Between a coil spring and the screw that loads it, something small is missing. Please design it.

The spring is 15 mm outside and 10 mm inside, with ground ends. It lies in a channel 16 mm wide and 16 mm deep, and presses a roller's bearing block with 204 N at rest and 346 N when the roller is pushed open. An M8 screw comes in along the spring's axis from the other end and sets the force; its tip is about 7 mm across. The screw turns while the spring is under load.

Leaf sap and water reach this place. There are two such springs on a machine, 40 a year.

The screw's tip is smaller than the spring's bore, so without a seat it would simply run up inside the coil. The button is a disc with a stub. The disc is 15 mm across, as wide as the spring, and slides in the 16 mm channel. The stub is 9.5 mm across and 8 mm long, with a chamfered end, and keeps the spring central with 0.5 mm of play in its bore.

Three millimetres of disc is enough. The full 346 N on a 7 mm tip is only 9 MPa, and the disc passes it out to the coil over a few millimetres. The flat back lets the screw turn against it without winding the spring.

It is turned from C45 bar in one go, parted off and faced, then tumbled and zinc-plated against the wet. C45 stands the rubbing of the screw better than mild steel.

The part in build123d (millimetres):

```python
"""Spring button. The spring stands on z = 0, and the screw's tip bears on its back."""

from build123d import *

NIP_SPRING_D = 15
NIP_WIRE = 2.5
NIP_BUTTON_T = 3


def outline(*corners):
    """A polygon; a third number rounds that corner."""
    points = [corner[:2] for corner in corners]
    turning = sum(a[0] * b[1] - a[1] * b[0] for a, b in zip(points, points[1:] + points[:1]))
    with BuildSketch() as sketch:
        Polygon(*(points if turning > 0 else points[::-1]), align=None)
        for x, y, *radius in corners:
            if radius and radius[0]:
                fillet(sketch.vertices().sort_by_distance((x, y, 0))[0], radius[0])
    return sketch.sketch


def turned(*profile):
    """A piece of revolution about z from its (diameter, z) corners."""
    with BuildPart() as part:
        revolve(Plane.XZ * outline(*[(d / 2, z) for d, z in profile]), Axis.Z)
    return part.part


pilot = NIP_SPRING_D - 2 * NIP_WIRE - 0.5

result = turned((0, -NIP_BUTTON_T), (NIP_SPRING_D, -NIP_BUTTON_T), (NIP_SPRING_D, 0), (pilot, 0), (pilot, 7), (pilot - 2, 8), (0, 8))
```
